- Visible cover over a tap's valve nut, under the lever's hub. Fitted and removed by hand.
- Datum: top face of the tap's column z = 0, on the valve axis; mm.
- Column: flat face from Ø40 to Ø46, for the shroud to stand on.
- Nut: external thread M38 × 1 from z = 1.6 to 4.7; above it a hexagon, 30 across flats, up to z = 8.9.
- Lever hub: bore Ø44.6 at z = 2, narrowing by 1° a side. It turns about the valve axis and tilts 25° about a cross axis at z = 3. Its rim rises towards the back at 16°, from z = 2 at 10 in front of the axis to z = 11, so that the back can go down as the front lifts.
- Lever boss: goes down through the shroud. At full tilt its corners reach 14 from the axis at z = 13. Nothing of the shroud above z = 13.5.
- Only hand loads; splashes and cleaners; finish to match bright chrome.
- 50,000 a year.

A hub that tilts round a fixed cover wants the cover nearly spherical about the tilt axis. The dome has a 21.3 mm radius, centred 2 mm below that axis, and keeps about 1 mm or more from the hub. It ends at 13 mm with an opening of about Ø30, which passes the boss at full tilt.

With only hand loads, metal isn't needed. Plating-grade ABS is moulded with a wall of about 2 mm, which plates evenly, and then chromed. The gate sits on the top rim, where the lever hides it.

The M38 thread runs 5 mm up from the foot, further than the nut's collar, so the shroud comes down on the column before the thread ends. It is turned after moulding, so the mould needs no unscrewing core. Behind it 1.9 to 2.3 mm of wall remains. The inside of the dome clears the hexagon's corners.

The part in OpenSCAD (millimetres):

```openscad
// Shroud. A dome that is screwed on the cartridge nut by hand, down to the body.

$fn = 180;
eps = 0.01;

DRAFT = 0.6;
LEAN = tan(DRAFT);
SHROUD_THREAD = 38;  // M38 x 1 on the nut's collar
SHROUD_PITCH = 1;
SHROUD_R = 21.3;
SHROUD_CENTRE = 1;
SHROUD_H = 13;
SHROUD_WALL = 2;
SHROUD_THREAD_H = 5;
threaded = true;

inner_r = SHROUD_R - SHROUD_WALL;
bore_r = (SHROUD_THREAD - SHROUD_PITCH) / 2;
inner_foot = [bore_r, SHROUD_CENTRE + sqrt(pow(inner_r, 2) - pow(bore_r, 2))];

// The profile points from height z0 to z1 on the dome's sphere of radius r.
function on_sphere(r, z0, z1) =
    let (
        a0 = asin((z0 - SHROUD_CENTRE) / r),
        a1 = asin((z1 - SHROUD_CENTRE) / r),
        steps = ceil(abs(a1 - a0) * $fn / 360)
    )
    [for (i = [0 : steps])
        let (a = a0 + (a1 - a0) * i / steps)
        [r * cos(a), SHROUD_CENTRE + r * sin(a)]];

module shroud() {
    difference() {
        rotate_extrude()
            polygon(concat(
                [[SHROUD_R, 0], [bore_r + LEAN * inner_foot[1], 0]],
                on_sphere(inner_r, inner_foot[1], SHROUD_H),
                on_sphere(SHROUD_R, SHROUD_H, SHROUD_CENTRE)
            ));
        if (threaded)
            translate([0, 0, -eps])
                cylinder(d = SHROUD_THREAD, h = SHROUD_THREAD_H + eps);
    }
}

shroud();
```
